Behind a vacuum gauge in a cabinet door we need a piece that holds the gauge in place, seals it and feeds it chamber pressure. It is tightened by hand from inside the chamber.

Datum: the inner face of the door's wall, flat to 34 mm diameter round the stem. The gauge's G1/4 thread stands 7.5 mm out of that face, and a 5 mm spigot goes 2 mm further. An O-ring 5 x 3 sits on the spigot and should be squeezed to 2.4 mm. A second ring, 14 x 2, lies in a recess in the wall, 18.2 mm across and 1.6 mm deep, and has to be covered.

At the far end a steel restrictor must be held. It has a knurled shank, 5 mm across and 3.8 mm long, and a 12 mm head 5 mm high. A shelf's edge stands 21.5 mm from the wall. Quantity: 3,000 a year.

This is a nut with an almost closed end. The thread runs 9.9 mm deep, which is the stem's 7.5 mm plus the 2.4 mm left for its squeezed ring. Screwing the cap home therefore draws the gauge in and loads both rings.

The threaded tube is 20.4 mm across, just wider than the recess in the wall, so it covers the second ring and then lands. An outer skirt of 31 mm gives fingers a grip. It starts 0.5 mm clear of the wall, so that only the tube seats. A ring-shaped hollow between tube and skirt keeps their walls at roughly 3 to 4 mm.

The end is 4.1 mm thick, enough for the restrictor's whole shank, which is pushed warm into a 4.9 mm hole. At 14 mm long the cap stays clear of the shelf. It is moulded in PC on an unscrewing core.

CAD program (CadQuery, mm):

```python
"""Gauge cap. A nut with a small hole through its end, tightened by hand: it draws the gauge into its socket and squeezes both O-rings."""

import cadquery as cq

RIB = 3
G14_D = 13.16
GAUGE_THREAD = 11
POCKET_FLOOR = 3.5
CAP_D = 31
CAP_L = 14
CAP_RELIEF = 0.5
CAP_TUBE_D = 20.4
GAUGE_CORD = 3
FACE_SQUEEZE = 0.2
CAP_SEAT = GAUGE_THREAD - POCKET_FLOOR + GAUGE_CORD * (1 - FACE_SQUEEZE)
INLET_HOLE = 4.9


def turned(points):
    """A solid of revolution about z from its half section (radius, z)."""
    return cq.Workplane("XZ").polyline(points).close().revolve(360, (0, 0, 0), (0, 1, 0))


r, tube, web = CAP_D / 2, CAP_TUBE_D / 2, CAP_L - RIB

result = turned([
    (G14_D / 2, 0),
    (tube, 0),
    (tube + 0.2, web),
    (r - RIB - 0.1, web),
    (r - RIB + 0.1, CAP_RELIEF),
    (r, CAP_RELIEF),
    (r - 0.3, CAP_L - 1.5),
    (r - 1.8, CAP_L),
    (INLET_HOLE / 2, CAP_L),
    (INLET_HOLE / 2, CAP_SEAT),
    (G14_D / 2, CAP_SEAT),
])
```
